This plate roofs the centre body of a display quadcopter, and is where a hand takes hold. Datum: the craft's centre on the plate's underside; x runs to the tail, z up.

- Four standoffs, 2.2 mm across with 0.5 mm tapered tips, at (±7.8, ±8.2), reaching z = 1.4. Before assembly their tips may stray 0.87 mm, or 0.97 mm at the very worst. There is no jig, but a finger can nudge them.
- Two side plates with tabs 2.4 mm in x by 1.6 mm, at (-9.8, ±5.3), reaching z = 1.0. Between them sits a camera 9 mm wide, its top at z = -1.8.
- On top, a fin with a foot 17 x 5.4 mm from x = -9.8 to 7.2, which needs locating.
- Behind it, an antenna with a tenon 1.6 mm in x by 4.7 mm, centred at x = 9.0.
- A 10 N sideways push at the middle.
- 50 a year, by one person with a 3D printer.

Joints come from both sides, so depth decides the thickness. The standoffs need 1.4 mm, and a 2 mm plate leaves 0.6 mm above them, three layers of 0.2 mm. The standoffs do not show through the upper face. It prints flat in PLA, face up.

The standoff sockets are 2.5 mm across with a 0.3 mm lead-in. Against the tapered tips they catch 0.95 mm, so only a standoff at the very worst lean needs a nudge. The tab slots have the same lead-in.

The fin's seat is 0.8 mm deep and 0.3 mm larger than the foot. The antenna's slot goes right through but is closed all round, with 0.9 mm of plate behind it.

The plate is 23.4 mm long. Its sides curve in to a waist of 18.2 mm, and still leave 0.9 mm outside the front standoff sockets, above their lead-ins.

CAD program (FreeCAD, mm):

```python
"""Top plate."""

import math

import FreeCAD as App
import Part
from FreeCAD import Vector

GLUE_PLAY = 0.3  # across a printed socket
PUSH_PLAY = 0.2  # across a printed socket that clocks its piece
LEAD_IN = 0.3  # chamfer at the mouths of the underside's sockets
SOCKET_DEPTH = 1.2
POST_D = 2.2
POST_HEAD = 1.4
POST_PITCH_X, POST_PITCH_Y = 15.6, 16.4  # the right-hand pair mirrors the left
TOP_L, TOP_W, TOP_WAIST, TOP_T = 23.4, 26.8, 18.2, 2  # the width is over the corners before they are rounded
TOP_X = -0.9  # it overhangs the camera
TOP_CORNER_R = 1.3
FIN_SEAT_DEPTH = 0.8
FIN_X = -9.8
FIN_L = 17
FIN_W = 5.4
FIN_CORNER_R = 0.5
ANTENNA_X = 9.3
STEM_D = 2.2
CAP_D = 4.7
TENON_T = 1.6  # goes through the top plate; its ends lie flush beside the stem
CAMERA_W = 9
CHEEK_X = -9.8
CHEEK_T = 1.6
TAB_W = 2.4
POST_AT = [(sx * POST_PITCH_X / 2, sy * POST_PITCH_Y / 2) for sx in (-1, 1) for sy in (-1, 1)]
TENON_X = (TENON_T - STEM_D) / 2  # from the stem's axis: flush with its front, which leaves a wall behind the slot
CHEEK_Y = (CAMERA_W + CHEEK_T) / 2


def centred_box(length, width, height, x, y, z):
    """A box centred on x and y that stands on z."""
    return Part.makeBox(length, width, height, Vector(x - length / 2, y - width / 2, z))


def slot_cutter(length, width, depth):
    """A square-cornered socket that goes down from z = 0, with a lead-in at its mouth."""
    sections = []
    for grow, z in ((LEAD_IN, 0), (0, -LEAD_IN)):
        x, y = length / 2 + grow, width / 2 + grow
        corners = [Vector(-x, -y, z), Vector(x, -y, z), Vector(x, y, z), Vector(-x, y, z)]
        sections.append(Part.makePolygon(corners + corners[:1]))
    mouth = Part.makeLoft(sections, True, True)
    return mouth.fuse(centred_box(length, width, depth, 0, 0, -depth)).removeSplitter()


front, rear = TOP_X - TOP_L / 2, TOP_X + TOP_L / 2
socket_r = (POST_D + GLUE_PLAY) / 2
tab_slot = slot_cutter(TAB_W + GLUE_PLAY, CHEEK_T + GLUE_PLAY, SOCKET_DEPTH)

# Outline: waisted sides, with corner arcs tangent to the sides and the ends
sagitta = (TOP_W - TOP_WAIST) / 2
waist_r = ((TOP_L / 2) ** 2 + sagitta ** 2) / (2 * sagitta)
waist_y = TOP_WAIST / 2 + waist_r
corner_x = TOP_L / 2 - TOP_CORNER_R  # corner centres, from TOP_X
corner_y = waist_y - math.sqrt((waist_r + TOP_CORNER_R) ** 2 - corner_x ** 2)
ratio = waist_r / (waist_r + TOP_CORNER_R)
tangent_x = corner_x * ratio
tangent_y = waist_y + (corner_y - waist_y) * ratio

outline = []
for side, start_x, end_x in ((-1, front, rear), (1, rear, front)):
    start = Vector(start_x, side * corner_y, 0)
    waist_start = Vector(TOP_X + side * tangent_x, side * tangent_y, 0)
    waist_end = Vector(TOP_X - side * tangent_x, side * tangent_y, 0)
    end = Vector(end_x, side * corner_y, 0)
    tip_y = side * (corner_y + TOP_CORNER_R)
    outline += [
        Part.Arc(start, Vector(TOP_X + side * corner_x, tip_y, 0), waist_start).toShape(),
        Part.Arc(waist_start, Vector(TOP_X, side * TOP_WAIST / 2, 0), waist_end).toShape(),
        Part.Arc(waist_end, Vector(TOP_X - side * corner_x, tip_y, 0), end).toShape(),
        Part.LineSegment(end, Vector(end_x, -side * corner_y, 0)).toShape(),
    ]
plate = Part.Face(Part.Wire(outline)).extrude(Vector(0, 0, TOP_T))

# Seat for the fin's foot
seat = centred_box(FIN_L + GLUE_PLAY, FIN_W + GLUE_PLAY, FIN_SEAT_DEPTH,
                   FIN_X + FIN_L / 2, 0, TOP_T - FIN_SEAT_DEPTH)
upright = [e for e in seat.Edges if e.BoundBox.ZLength > FIN_SEAT_DEPTH / 2]
plate = plate.cut(seat.makeFillet(FIN_CORNER_R, upright))

# Closed slot for the antenna's tenon
plate = plate.cut(centred_box(TENON_T + PUSH_PLAY, CAP_D + PUSH_PLAY, TOP_T, ANTENNA_X + TENON_X, 0, 0))

# Blind sockets below, for the standoffs and the camera side plates
for x, y in POST_AT:
    plate = plate.cut(Part.makeCylinder(socket_r, POST_HEAD, Vector(x, y, 0)))
    plate = plate.cut(Part.makeCone(socket_r + LEAD_IN, socket_r, LEAD_IN, Vector(x, y, 0)))
for y in (CHEEK_Y, -CHEEK_Y):
    place = App.Placement(Vector(CHEEK_X, y, 0), App.Rotation(Vector(1, 0, 0), 180))
    plate = plate.cut(tab_slot.transformed(place.toMatrix()))

result = plate
Part.show(result)
```
